Needed 1,000 times a year, this ring turns with a robot joint's output and holds the inner race of its crossed roller bearing against a shoulder of the gear's output ring, under a tilting moment of 6.8 N m. Taking the race's rear face as datum, the race has a 50 mm bore; inside it the output ring's end face lies 0.9 mm ahead, with eight M2 threads 5.2 mm deep, 45° apart on a 44.4 mm circle. Fixed parts surround it in grease: a bore of 56 mm outside, a thin sleeve of 35 mm inside, and a wall 3.5 mm behind the datum.

The clamp must bear on the race and nowhere else. Its 49.97 mm pilot enters the race's bore by 0.75 mm and stops 0.15 mm short of the output ring, so the screws still pull on the narrowest race.

It is turned from 7075-T6 tube, the pilot first, and counterbored on the mill. The 53.5 mm rim overlaps the race and leaves 1.25 mm to the fixed bore; the 38 mm inside leaves 1.5 mm to the sleeve. At 2.8 mm thick, the rim runs 0.7 mm from the wall behind, so the screw heads have to be sunk.

Eight M2 × 6 screws sit in counterbores 2.1 mm deep. These lie over the pilot, where the ring is 3.55 mm thick, so 1.45 mm stays under each head. The screws hold by 4.4 mm of thread.

The model, in build123d:

```python
"""Bearing clamp. Draws the output bearing's inner ring against the circular spline, which is the gear's output ring.

z = 0 is the rear face of the rim, and z points ahead; the race's rear face, the brief's datum, lies at z = 2.8.
Z_ROLLER and Z_SPLINE are heights above the joint's back face.
"""

import math
from build123d import *

EDGE, LEAD = 0.2, 0.3  # a broken edge; the lead-in of a seat or spigot
FIT = 0.03
NIP = 0.15  # by which a clamp stands off its seat, so that it bears on the narrowest bearing ring too
M2_CLEAR = 2.2
M2_BORE = 4.2
ROLLER = (50, 61, 5)
Z_ROLLER = 40.3
Z_SPLINE = Z_ROLLER + 0.9
SPLINE_BORE = 39
CLAMP_D, CLAMP_H, CLAMP_PCD, CLAMP_ANGLES = 53.5, 2.8, 44.4, range(0, 360, 45)
CLAMP_BORE_H = 2.1


def polar(r, angles):
    return [(r * math.cos(math.radians(a)), r * math.sin(math.radians(a))) for a in angles]


def under(z):
    """A face at that height that looks down; x stays, y is mirrored."""
    return Plane((0, 0, z), x_dir=(1, 0, 0), z_dir=(0, 0, -1))


def corners(profile):
    """The points (r, z) of a turned profile, whose rows are (diameter, z) or (diameter, z, chamfer)."""
    points, out = [Vector(row[0] / 2, row[1]) for row in profile], []
    for k, (row, p) in enumerate(zip(profile, points)):
        beside = (points[k - 1], points[(k + 1) % len(points)])
        out.append([p + (q - p).normalized() * row[2] for q in beside] if len(row) > 2 else [p])
    return [[(p.X, p.Y) for p in corner] for corner in out]


def section(profile):
    with BuildSketch(Plane.XZ) as half:
        with BuildLine():
            Polyline(*[p for corner in corners(profile) for p in corner], close=True)
        make_face()
    return half.sketch


Z_CLAMP = Z_ROLLER - CLAMP_H
CLAMP_TOP = Z_SPLINE - NIP - Z_CLAMP
CLAMP = {
    "rim low": (CLAMP_D, 0, LEAD), "rim top": (CLAMP_D, CLAMP_H, 0.1),
    "pilot root": (ROLLER[0] - FIT, CLAMP_H), "pilot": (ROLLER[0] - FIT, CLAMP_TOP, LEAD),
    "bore top": (SPLINE_BORE - 1, CLAMP_TOP, EDGE), "bore low": (SPLINE_BORE - 1, 0, LEAD)}

with BuildPart() as clamp:
    revolve(section([*CLAMP.values()]), Axis.Z)
    with Locations(under(0)):
        with Locations(*polar(CLAMP_PCD / 2, CLAMP_ANGLES)):
            CounterBoreHole(M2_CLEAR / 2, M2_BORE / 2, CLAMP_BORE_H, CLAMP_TOP + 1)

result = clamp.part
```
